- Holds one face of a gripper's servo to the end of a robot's hand. A mirrored partner holds the other face.
- Datum: the servo's shaft axis; heights from its mid-plane. The servo's face is at 13 mm and its flank at x = −13.
- Servo screw points, M2: (−11, 0) and (−11, −22).
- The hand ends in a block 6 mm thick, from x = −17.5 to −23.5 and 29 mm wide. Its side face is at 14.5 mm, with an M2.6 screw point at (−20.5, 0).
- A jaw hub, 16.5 mm across, turns on the shaft from 15.1 mm up. The jaw's plate sweeps above 17.2 mm, to 13.5 mm radius on this side.
- Load: a blocked jaw tip puts 125 N mm on this frame, turning it about the block's screw.
- 3,000 a year.

One screw in the block cannot resist turning by itself, so the shape has to. The frame is a 2 mm plate on the servo's face with a 2 mm band stepped up 1.5 mm onto the block's side. The plate's edge runs 26.8 mm along the block with a 0.1 mm gap. When the frame tries to turn, that edge bears near its end: 125 / 13.4 = 9 N.

A lip 20 mm long reaches 1.5 mm down the servo's flank and squares the frame before the two M2 screws go in. From the wide edge the plate tapers to a strip along the two servo holes. It stays 8.5 mm from the shaft, clear of the 8.25 mm hub radius, and its face at 15 mm leaves low screw heads under the sweeping jaw.

Glass-filled nylon, moulded in two halves, gives a thin, stiff frame.

CAD program (CadQuery, mm):

```python
"""Joint frame B left."""

import cadquery as cq

M2_CLEAR = 2.2
M26_CLEAR = 2.8
GRID = 22.0
PITCH = GRID / 2
SERVO_HALF = 13.0
NOSE_HOLES = [(PITCH, 0), (-PITCH, 0)]
TAIL_HOLES = [(PITCH, -GRID), (-PITCH, -GRID)]
SERVO_HOLES = NOSE_HOLES + TAIL_HOLES
JOINT_HALF, JOINT_T = 14.5, 6.0
JOINT_FACE = JOINT_T / 2
FRAME_T, FRAME_HALF = 2.0, 13.4
FRAME_FACE = SERVO_HALF + FRAME_T
FRAME_REACH, BAND = 9.5, (4.3, 2.3)  # servo holes to side screw; the band before and beyond that screw


def level(z):
    return cq.Workplane("XY", origin=(0, 0, z))


def make_joint_frame_b_right():
    """Lies on a servo's face, over the two holes of one flank."""
    screw = PITCH + FRAME_REACH
    near, far = PITCH - 2.5, screw - JOINT_FACE - 0.1
    middle = SERVO_HALF + FRAME_T / 2
    plate = (
        level(SERVO_HALF)
        .polyline([
            (far, -FRAME_HALF),
            (far, FRAME_HALF),
            (far - 1.5, FRAME_HALF),
            (near, 2.5),
            (near, -GRID - 2.7),
            (PITCH + 2.3, -GRID - 2.7),
        ])
        .close()
        .extrude(FRAME_T)
        .edges(cq.selectors.NearestToPointSelector((near, 2.5, middle)))
        .fillet(3)
        .edges(cq.selectors.NearestToPointSelector((near, -GRID - 2.7, middle)))
        .fillet(2.4)
        .edges(cq.selectors.NearestToPointSelector((PITCH + 2.3, -GRID - 2.7, middle)))
        .fillet(2.4)
    )
    band = (
        level(JOINT_HALF)
        .center(screw - (BAND[0] - BAND[1]) / 2, 0)
        .rect(sum(BAND), 2 * FRAME_HALF)
        .extrude(FRAME_T)
    )
    boss = level(JOINT_HALF).center(screw, 0).circle(5.8 / 2).extrude(FRAME_T)
    rib = level(SERVO_HALF).center(SERVO_HALF + 0.9, -7).rect(1.6, 20).extrude(-1.5)

    servo_holes = level(SERVO_HALF).pushPoints(SERVO_HOLES[::2]).circle(M2_CLEAR / 2).extrude(FRAME_T)
    side_hole = level(JOINT_HALF).center(screw, 0).circle(M26_CLEAR / 2).extrude(FRAME_T)
    dimple = level(FRAME_FACE).center(PITCH, -PITCH).circle(1.2 / 2).extrude(-0.6)

    return (
        plate.union(band.union(boss))
        .union(rib)
        .cut(servo_holes)
        .cut(side_hole)
        .cut(dimple)
    )


result = make_joint_frame_b_right().mirror("YZ")
```
